Housing for the back of a robot palm; it takes knocks. Origin at the wrist centre, x to the thumb, y to the back, z to the fingers.

The palm half meets it at y = 0 at z = 8, sloping to -2.7 at z = 50, then level. Widths there: 62 at z = 10, 83 at 32, 90 above 70.

The frame has M2 threads in its sides (x = ±41.5, y = 0.6, z = 53.5 and 83.3) and in two feet at (±27.2, 2.4, 9.65). Each foot spans 22.6 to 29.1 from the middle in x, and y = -7.5 to 9.5. A 44 mm wrist deck passes through, above a 50 mm collar ending at z = 8.

A circuit board, 66 wide, stands at y = 19.5 from z = 56 to 103, with a 9 mm neck down to a lower end 46 wide at z = 17 to 29. Its separate cover sits on y = 15.3 above z = 49.5, then rises through y = 18.6 at z = 37; screws from inside at (±36.6,52) and (±37.4,101.5) hold it. Actuators lie in front of the board: the four fingers' reach y = 17.8, between x = -36.4 and 37.7 and z = 54 and 98; the thumb's reaches y = 20.2 near x = -30, z = 30 to 44, and its anchor y = 16 at x = -36.

Knuckles: x = 32, 10.4, -11.3, -32.7; z = 125.5, 126, 125.5, 122.3; fanned 2, 0, -3, -6°. Lamp: 8 mm stem, 11 mm rim, z = 21.4. 500 yearly.

A knocked, curved housing at this volume suits PC-ABS, injection moulded with 1.5 mm walls and drawn toward the back.

Above the wrist the shell drops to a flat deck at y = 15.3, which carries the cover. A hatch up to 77 mm wide lets the board and the actuators stand through; beside the index finger's it leaves 0.8 mm. It narrows near the four cover screws, so that each has a small boss and a 2.7 mm hole.

At the wrist a floor from z = 8 to 9.5 goes round the deck in a 44.4 mm opening. Its draft lifts it toward the back, so on a plain floor between plain walls the frame's feet would not fit: at their back edge they would run 0.03 mm into the floor and, just above it, up to 0.7 mm into the side walls. Each foot therefore has a pocket, open toward the palm and ending at y = 9.8, with 0.5° of draft. Its floor lies 0.12 mm below the foot at the screws, which draw it up tight, and 0.06 mm below at the back edge; its wall clears the foot's side by 0.16 mm or more. That leaves only 0.5 mm of wall at the thinnest, on the thumb's side, with the foot close behind it. Four pads, 5 mm wide, fill the gap to the frame's sides under the side screws. Those holes and the floor's two lie across the mould's draw, so they are drilled afterwards.

Toward the fingers the edge forms four rounded tongues, each following its finger's fan and ending about 2.5 mm short of the knuckle axis. Three webs close the gaps between fingers. The lamp's rim sits in a round recess.

The part in build123d (millimetres):

```python
"""Back shell."""

import math
from build123d import *

WALL = 1.5
COLLAR_H = 8
DECK_D = 44
FINGERS = {"index": (32, 125.5, 2), "middle": (10.4, 126, 0), "ring": (-11.3, 125.5, -3), "little": (-32.7, 122.3, -6)}  # x, z, fan
RAIL_X = (38.9, 41.5)
SEAM = [(0, -20), (0, 8), (-2.7, 50), (-2.7, 150)]  # y, z
HUMP_SEAM = [(45, 17), (18.6, 37, 14), (15.3, 49.5, 6), (15.3, 150)]
DECK_Y = HUMP_SEAM[-1][0]
BACK_ROWS = [(7, -29.8, 29.8, 1, 23.6, 10, 13, 14, 11, 2.2), (10, -31, 31, 1, 24.6, 9.5, 13, 15, 12.5, 2.6), (15, -33.3, 33.3, 1, 25, 8, 12, 18, 15, 2.8),
             (24, -38, 38.6, 1, 25.4, 7, 11, 19, 17.5, 2.4), (32, -41.4, 41.8, 1, 25.8, 4, 7, 15, 20, 1), (42, -42.8, 43.6, 3, 26, 2, 7, 8, 21, 0.8),
             (56, -44.2, 44.5, 4.2, 26, 1, 7, 7, 21, 0.8), (70, -45, 44.8, 4.8, 26, 1, 7, 7, 21, 0.8), (90, -45.1, 45, 4.8, 26, 1, 7, 7, 21, 0.8),
             (126, -45.1, 45, 4.8, 26, 1, 7, 7, 21, 0.8)]
HUMP_LEAN = 10  # the white cover overhangs toward the fingers; it draws from its mould that way, and its screws lean with it
HUMP_SCREWS = [(-36.6, 52), (36.6, 52), (-37.4, 101.5), (37.4, 101.5)]
SIDE_SCREWS, SIDE_SCREW_Y, SIDE_SINK = [(-43.8, 53.5), (44.2, 53.5), (-44.9, 83.3), (44.8, 83.3)], 0.6, 5.1  # x, z
BACK_FLOOR_SCREWS, HEEL_SCREWS = ([(x, y) for x in (-27.2, 27.2)] for y in (2.4, -3.5))
LAMP_Z, LAMP_D, BEZEL_D, LAMP_SEAT_Y = 21.4, 8, 11, 27.2


def turned(point, about, degrees):
    c, s, a, b = math.cos(math.radians(degrees)), math.sin(math.radians(degrees)), point[0] - about[0], point[1] - about[1]
    return about[0] + a * c - b * s, about[1] + a * s + b * c


def heading(a, b):
    return math.degrees(math.atan2(b[1] - a[1], b[0] - a[0]))


def step(point, degrees, length):
    return turned((point[0] + length, point[1]), point, degrees)


def corners(points):
    """Each corner of an outline, anticlockwise: place, radius, the heading into it and the turn that it makes."""
    if sum(a[0] * b[1] - b[0] * a[1] for a, b in zip(points, [*points[1:], points[0]])) < 0:
        points = points[::-1]
    for a, p, b in zip([points[-1], *points[:-1]], points, [*points[1:], points[0]]):
        yield p[:2], (p[2] if len(p) > 2 else 0), heading(a, p), (heading(p, b) - heading(a, p) + 180) % 360 - 180


def inset(points, by):
    """The outline moved inward."""
    return [(*step(p, way + turn / 2 + 90, by / math.cos(math.radians(turn / 2))), r and max(r - math.copysign(1, turn) * by, 0.3))
            for p, r, way, turn in corners(points)]


def joined(runs, plane):
    """A sketch from corners (one point) and arcs (three points), with straight lines between them."""
    runs, edges = [[plane.from_local_coords(p) for p in run] for run in runs], []
    for run, after in zip(runs, [*runs[1:], runs[0]]):
        if len(run) == 3:
            edges.append(Edge.make_three_point_arc(*run))
        if (run[-1] - after[0]).length > 1e-6:
            edges.append(Edge.make_line(run[-1], after[0]))
    return Face(Wire(edges))


def sketch(points, plane=Plane.XY):
    """A polygon; a third number rounds that corner."""
    runs = []
    for p, r, way, turn in corners(points):
        half = math.radians(abs(turn) / 2)
        crown = step(p, way + turn / 2 + math.copysign(90, turn), r / math.cos(half) - r)
        runs.append([step(p, way, -r * math.tan(half)), crown, step(p, way + turn, r * math.tan(half))] if r else [p])
    return joined(runs, plane)


def oblong(a0, a1, b0, b1, r=0):
    return [(a0, b0, r), (a1, b0, r), (a1, b1, r), (a0, b1, r)]


def side(x=0):
    """Sketch plane in y and z; it extrudes toward +x."""
    return Plane.YZ.offset(x)


def front(y=0):
    """Sketch plane in x and z; it extrudes toward -y."""
    return Plane.XZ.offset(-y)


def level(z=0):
    return Plane.XY.offset(z)


X, Y, Z = Vector(1, 0, 0), Vector(0, 1, 0), Vector(0, 0, 1)
CUT, KEEP = Mode.SUBTRACT, Mode.INTERSECT


def rod(d, start, way, length, end_d=None):
    plane = Plane(Vector(start), z_dir=way)
    return Solid.make_cylinder(d / 2, length, plane) if end_d is None else Solid.make_cone(d / 2, end_d / 2, length, plane)


def drill(d, start, way, depth, sink=0):
    """A hole in the part being built; sink is the diameter of a 90 degree countersink."""
    add(rod(d, start, way, depth), mode=CUT)
    if sink:
        add(rod(sink, start, way, (sink - d) / 2, d), mode=CUT)


def slab(points, half=70):
    """A side outline, drawn out to both sides."""
    return Solid.extrude(sketch(points, side(-half)), X * 2 * half)


def drafted(points, y0, y1, degrees=1, lean=0):
    """A front outline at y0 that narrows toward y1, and may lean upward."""
    rise = (y1 - y0) * math.tan(math.radians(lean))
    far = [(x, z + rise, r) for x, z, r in inset(points, abs(y1 - y0) * math.tan(math.radians(degrees)))]
    return Solid.make_loft([sketch(inset(points, 0), front(y0)).outer_wire(), sketch(far, front(y1)).outer_wire()], ruled=True)


def even(rows, count):
    """Rows at even steps, on curves that pass through the given ones and never overshoot them."""
    spans = [math.hypot(b[0] - a[0], max(abs(v - u) for u, v in zip(a[1:], b[1:]))) for a, b in zip(rows, rows[1:])]
    rates = [[(v - u) / h for u, v in zip(a, b)] for a, b, h in zip(rows, rows[1:], spans)]
    slopes = [rates[0], *([2 * p * q / (p + q) if p * q > 0 else 0 for p, q in zip(a, b)] for a, b in zip(rates, rates[1:])), rates[-1]]
    for i in range(count):
        s, k = i * sum(spans) / (count - 1), 0
        while k < len(spans) - 1 and s > spans[k]:
            s, k = s - spans[k], k + 1
        t, h = s / spans[k], spans[k]
        yield [(1 + 2 * t) * (1 - t) ** 2 * a + t * (1 - t) ** 2 * h * p + t * t * (3 - 2 * t) * b + t * t * (t - 1) * h * q
               for a, b, p, q in zip(rows[k], rows[k + 1], slopes[k], slopes[k + 1])]


def lofted(section, rows, count=16):
    """A smooth solid through the section of each row."""
    return Solid.make_loft([section(*row).outer_wire() for row in even(rows, count)])


def in_palm(finger, x, z):
    """Where a point of a finger's own front view lies in the palm's."""
    x0, z0, fan = FINGERS[finger]
    return turned((x0 + x, z0 + z), (x0, z0), -fan)


def moulding(body, room, trim, *windows):
    with BuildPart() as piece:
        add(body)
        add(trim, mode=KEEP)
        add(room, mode=CUT)
        for window in windows:
            add(window, mode=CUT)
    return piece.part


def back_body(wall=0.0):
    def section(z, left, right, lean, y, fall, r, thumb_r, half, rise):
        return sketch(inset([(left - lean / 8, -6), (right + lean / 8, -6), (right - lean, y - fall, thumb_r), (half + 2, y, 2), (half - 2, y + rise, 4),
                             (2 - half, y + rise, 4), (-half - 2, y, 2), (left + lean, y - fall, r)], wall), level(z))
    return lofted(section, BACK_ROWS, 24)


def hump_side(wall=0.0):
    return slab(inset([*HUMP_SEAM, (70, 150), (70, 17)], -wall))


HUMP_PULL = Vector(0, *step((0, 0), HUMP_LEAN, 1))
HUMP_SEATS = [Vector(x, DECK_Y - WALL - 0.4, z - 0.2) for x, z in HUMP_SCREWS]


def back_shell_parts():
    crest = [(-60, COLLAR_H), (60, COLLAR_H), (60, 110), (44.5, 111.5)]  # one scallop behind each knuckle
    for finger in FINGERS:
        crest += [(*in_palm(finger, x, z), r) for x, z, r in ((9.2, -9, 0), (6.5, -2.4, 5), (-6.5, -2.4, 5), (-9.2, -9, 0))]
    crest += [(-44.5, 107.6), (-60, 106)]
    with BuildPart() as body:
        add(back_body())
        add(hump_side(), mode=CUT)
        add(drafted(crest, -5, 32, 0.7), mode=KEEP)
    with BuildPart() as room:
        add(back_body(WALL))
        add(hump_side(WALL), mode=CUT)
        add(drafted(oblong(-60, 60, COLLAR_H + WALL, 125), -5, 32, 0.7), mode=KEEP)
        for finger in ("index", "middle", "ring"):  # webs between the fingers
            add(drafted([in_palm(finger, x, z) for x, z, _ in oblong(-11.8, -9.8, -13.4, -9.4)], DECK_Y, -2, 0.7), mode=CUT)
        for x, z in SIDE_SCREWS:  # pads that lie on the frame's rails
            x0, x1 = sorted(math.copysign(v, x) for v in (RAIL_X[1] - 0.1, 50))
            add(drafted(oblong(x0, x1, z - 2.5, z + 2.5), DECK_Y, -6, 0.6), mode=CUT)
        for seat in HUMP_SEATS:
            add(rod(4.3, seat, HUMP_PULL, 1.3, 4.9), mode=CUT)
        add(rod(DECK_D + 0.4, (0, 0, 6), Z, 5))
        add(drafted(oblong(-29.35, 29.35, COLLAR_H + WALL, 13), -1, 9.8, 0.5))  # pockets for the frame's two feet
    hatch = [(-29, 32.8, 3), (29, 32.8, 3), (37.4, 40, 3), (37.4, 46, 1), (33.7, 48.5, 2), (33.7, 56.5, 2.5), (38.5, 56.5, 2), (38.5, 98, 1), (34.5, 98, 2), (34.5, 112.5, 2)]
    hatch += [(-x, z, r) for x, z, r in hatch[:1:-1]]  # the main board and the actuators stand through it
    holes = [rod(2.7, (x, DECK_Y + 1, z), -Y, 4) for x, z in HUMP_SCREWS]
    lamp = [rod(LAMP_D, (0, 25, LAMP_Z), Y, 5), rod(BEZEL_D + 0.2, (0, LAMP_SEAT_Y, LAMP_Z), Y, 3)]
    return body.part, room.part, slab([*SEAM, (60, 150), (60, -20)]), drafted(hatch, 13, 32, -1), *holes, *lamp


with BuildPart() as shell:
    add(moulding(*back_shell_parts()))
    for x, z in SIDE_SCREWS:
        drill(2.2, (x + math.copysign(0.5, x), SIDE_SCREW_Y, z), X * -x, 5, sink=SIDE_SINK + 1)
    for at in BACK_FLOOR_SCREWS:
        drill(2.2, (*at, COLLAR_H), Z, 2)

result = shell.part
```
